On a hand shear, the heel of the swinging arm needs a side support for when someone leans sideways on the handle. The support stands on the flat top of the beam, at its end. Measured from the plane of the fixed cutting edge, the beam's top runs from 2 to 55 mm in front, and the arm's face passes 4.75 mm behind. The moving blade's heel comes within 17 mm of the beam's end. Sheet lies 12 mm above the beam's top and must not be lifted. The beam's flange is 8 to 9 mm thick here. Allow 1 kN from the arm, pushing forward. We build 1,000 machines a year, one support in each.

The arm pushes forward, so a plain bar lying front to back takes the load on its end. I saw it from C45: 16 wide, 12 high and 45 mm long. At 12 mm it is level with the sheet's underside. The 16 mm width leaves 1 mm to the moving blade's heel.

The rear end overhangs the beam by 6.5 mm and stops 0.25 mm short of the arm. The arm swings free in normal use and touches only when it is pushed aside. 1 kN on the 16 × 12 end is about 5 MPa.

Two M6 countersunk screws hold it, 20.5 and 36.5 mm from the rear end, where they find thread in the flange. Their seats are 14 mm across, which leaves 1 mm of wall on each side, and the heads lie 0.3 mm under the top so that sheet slides over them. The block is blackened.

The model, in FreeCAD:

```python
"""Stop block. Its rear end, at y = 0, overhangs the beam and faces the arm."""

import FreeCAD as App
import Part
from FreeCAD import Vector

M6, M8, M10, M16 = 6, 8, 10, 16
CLEAR = {M6: 6.6, M8: 8.4, M10: 11, M16: 17}
SINK = {M6: 14, M10: 23}
BLOCK_W, BLOCK_H, BLOCK_L = 16, 12, 45
BLOCK_SCREWS = (20.5, 36.5)

block = Part.makeBox(BLOCK_W, BLOCK_L, BLOCK_H, Vector(-BLOCK_W / 2, -BLOCK_L, 0))
sink_depth = (SINK[M6] - CLEAR[M6]) / 2  # 90 degree countersink
for s in BLOCK_SCREWS:
    hole = Part.makeCylinder(CLEAR[M6] / 2, BLOCK_H, Vector(0, -s, 0))
    sink = Part.makeCone(CLEAR[M6] / 2, SINK[M6] / 2, sink_depth,
                         Vector(0, -s, BLOCK_H - sink_depth))
    block = block.cut(hole).cut(sink)

result = block
Part.show(result)
```
